The hollow lower arm of a welding robot has a service opening at the shoulder, where fitters reach the axle screws and the cable harness. It needs a lid; 60 a year.

The opening is 146 mm in diameter. Round it lies a flat seat, recessed to 176 mm, with four M5 threads on a 160 mm circle at 45°. A rubber gasket, squeezed to 1.2 mm, goes in between.

Fitters also want to look at the cables without taking the lid off. For that we buy two rubber plugs, 6 mm thick: an oval one, 62 × 22 mm, centred 52 mm above the middle, and a round one of 22 mm, 30 mm to the side and 52 mm below. They should go in from outside and not fall through.

There is no load beyond gasket pressure and a knock. Dust and spatter must stay out of the arm. Tooling has to pay for itself at this volume.

Sixty lids a year don't pay for a mould, and the shape carries little load, so I print it in PA12 powder and paint it.

The lid is a shallow dish, 175 mm in diameter, with 0.5 mm of play all round in its recess. It is 14 mm high and slopes off toward the edge, so that little catches on it. Only the screw heads, by up to 3.4 mm, and the window frames, by up to 2.1 mm, stand out of the slope. The roof is 3 mm thick. The rim stays solid from 146 mm outward and presses the gasket over its whole width.

The four screws sit in flat counterbores cut into the slope. There 4 mm of material lies under each head, so they clamp the rim directly over the seat.

Each window is a stepped opening. The plug sits in the outer step, 1.5 to 4 mm below its edge, and rests on a ledge 2 mm wide, which stops it from being pushed into the arm. A thickened frame round each window gives the 6 mm plug its depth where the roof alone would be too thin.

The model, in CadQuery:

```python
"""Shoulder cap."""

import cadquery as cq

CLEAR = {3: 3.4, 4: 4.5, 5: 5.5, 6: 6.6, 8: 9, 10: 11, 12: 13.5, 16: 18.5}
CAP_HEAD = {3: (5.5, 2.5), 4: (7, 3), 5: (8.5, 4), 6: (10, 5), 8: (13, 6), 10: (16, 8), 12: (18, 10), 16: (24, 14)}  # ISO 4762: head, key
SHELL_T = 3
CAP = {"shoulder": (146, 176, 14), "elbow": (110, 138, 12)}  # opening, seat, height


def revolved(profile):
    """A profile (radius, place along the axis) turned about the Z axis."""
    return cq.Workplane("XZ").polyline(profile).close().revolve(360, (0, 0, 0), (0, 1, 0))


CAP_WINDOWS, WINDOW_D, BLIND_Z = {"Oval": ((0, 52), 40), "Round": ((30, -52), 0)}, 22, (4, 10)  # middle, and length between centres


def cap_window(kind, start, end, grow=0):
    (x, y), length = CAP_WINDOWS[kind]
    d = WINDOW_D + 2 * grow
    plane = cq.Workplane("XY", origin=(x, y, start))
    outline = plane.slot2D(length + d, d) if length else plane.circle(d / 2)
    return outline.extrude(end - start)


which = "shoulder"

opening, seat, height = CAP[which]
r = seat / 2 - 0.5

part = revolved([(0, 0), (r, 0), (r, 4.5), (0.68 * r, height), (0, height)]).edges(">Z").fillet(30)
part = part.cut(revolved([(0, 0), (opening / 2, 0), (opening / 2, 3), (0.66 * r, height - SHELL_T), (0, height - SHELL_T)]))

for kind in CAP_WINDOWS:  # inspection windows, shut by rubber plugs
    part = (
        part.union(cap_window(kind, BLIND_Z[0] - 2, BLIND_Z[1] + 1.5, 2))
        .cut(cap_window(kind, BLIND_Z[0], height))
        .cut(cap_window(kind, 0, height, -2))
    )

# Counterbores for cap screws, and the clearance holes under them
part = (
    part.copyWorkplane(cq.Workplane("XY", origin=(0, 0, height)))
    .polarArray((opening + seat) / 4 - 0.5, 45, 360, 4)
    .cboreHole(CLEAR[5], CAP_HEAD[5][0] + 1, height - 4, height)
)

result = part
```
